The upper arm link of a wafer robot is an open trough with a belt and a hose in it, and needs a lid, 400 a year. Measured from the elbow's axis along the link, its rim is two arcs of 27.5 mm radius, 133.35 mm apart, joined by straight sides, with M2.5 threads at (−23, 0) and (85, ±23.5). A wrist hub 41.5 mm across turns in the far end and rises through the lid; the tallest thing inside stops 0.1 mm below the rim, and a wafer blade swings 5.5 mm above it, with a screw's tip standing 0.7 mm out of its underside. Belt dust should stay inside, and the link is nickel-plated.

Little room above and almost none below call for a flat sheet. At 2 mm thick it leaves 3.5 mm under the blade and 2.8 mm under the screw's tip, and takes the 1.35 mm countersinks of three M2.5 screws, so nothing stands proud.

The outline repeats the link's rim, 188.4 mm long and 55 mm wide. Round the wrist hub is a 42.5 mm hole. Its 0.5 mm gap touches nothing, and is narrow enough to hold back most of the dust. That leaves a rim 6.25 mm wide round the hole.

The sheet is 5052-H32, laser-cut, with its screw holes drilled and countersunk in a jig. It is then tumbled, and nickel-plated to match the link.

CAD program (CadQuery, mm):

```python
"""Outer link cover."""

import cadquery as cq

LINK = 133.35
CLEARANCE = {2.5: 2.9, 3: 3.4, 4: 4.5, 5: 5.5, 6: 6.6}
JOINT_R = 27.5
LINK_COVER_T = 2
OUTER_COVER_SCREWS = [(-23, 0), (85, 23.5), (85, -23.5)]
WRIST_HUB_D = 41.5

size = 2.5
sink = round(2.24 * size, 2)  # diameter of a 90 degree countersink
hub = WRIST_HUB_D

result = (
    cq.Workplane("XY")
    .moveTo(LINK / 2, 0)
    .slot2D(LINK + 2 * JOINT_R, 2 * JOINT_R)
    .moveTo(LINK, 0)
    .circle(hub / 2 + 0.5)
    .extrude(LINK_COVER_T)
    .faces(">Z")
    .workplane(origin=(0, 0, LINK_COVER_T))
    .pushPoints(OUTER_COVER_SCREWS)
    .cskHole(CLEARANCE[size], sink, 90)
)
```
